A tank cradle hangs outside a robot's plastic rear shell, but its weight must go into the steel frame inside. Four of these parts bridge the distance. Each starts on the flat rear face of a 20 mm wide steel post and ends 71 mm further back, at the front face of the cradle's 6 mm plate, which an M6 screw 16 long holds. On its way it passes a 19 mm hole in the shell, which it must not touch. Each bears 52 N downward at the cradle end and up to 90 N of pull or push along its axis; allow three times that for bumps. Splashes of disinfectant reach the outer end. 4,000 a year.

This is a short cantilever with a thread in its end: round S235 bar, 16 across, sawn to 71 and welded to the post. The diameter leaves 1.5 all round in the shell's hole and 2 on each side of the post's width, where the weld runs onto the rounded corners.

With the bump factor, the load at the post is 3 × 52 × 71 = 11,100 N mm. Over a section modulus of 402 mm³ that is 28 MPa. The axial force adds little more than 1 MPa.

The outer end is drilled and tapped M6, 16 deep, with 3 more for the tap's run-out. The screw uses 10 of that after the cradle's plate. The boss is powder coated with the frame, which protects its outside from splashes. The thread is plugged meanwhile, as powder in it would jam the screw; its bare steel is sealed by thread locker when the screw goes in.

The part in CadQuery (millimetres):

```python
"""Cradle boss. Its outer end, at the cradle's plate, lies at z = 0, and its welded end, at the post, at z = -71."""

import cadquery as cq

PITCH = {3: 0.5, 4: 0.7, 5: 0.8, 6: 1, 8: 1.25}
TUBE = 20
CRADLE_Y = (176, 380)
BOSS_D = 16
BOSS_THREAD = (6, 16)
REAR_POST = (60, 95)


def tapped(body, d, depth):
    """Blind thread in the top face, with the tap drill's run-out under it."""
    return (
        body.faces(">Z").workplane(origin=(0, 0, 0))
        .hole(d, depth)
        .faces(">Z").workplane(origin=(0, 0, 0))
        .hole(round(d - PITCH[d], 1), depth + 3 * PITCH[d])
    )


boss = cq.Workplane("XY").circle(BOSS_D / 2).extrude(REAR_POST[1] + TUBE / 2 - CRADLE_Y[0])
boss = tapped(boss, *BOSS_THREAD)

result = boss
```
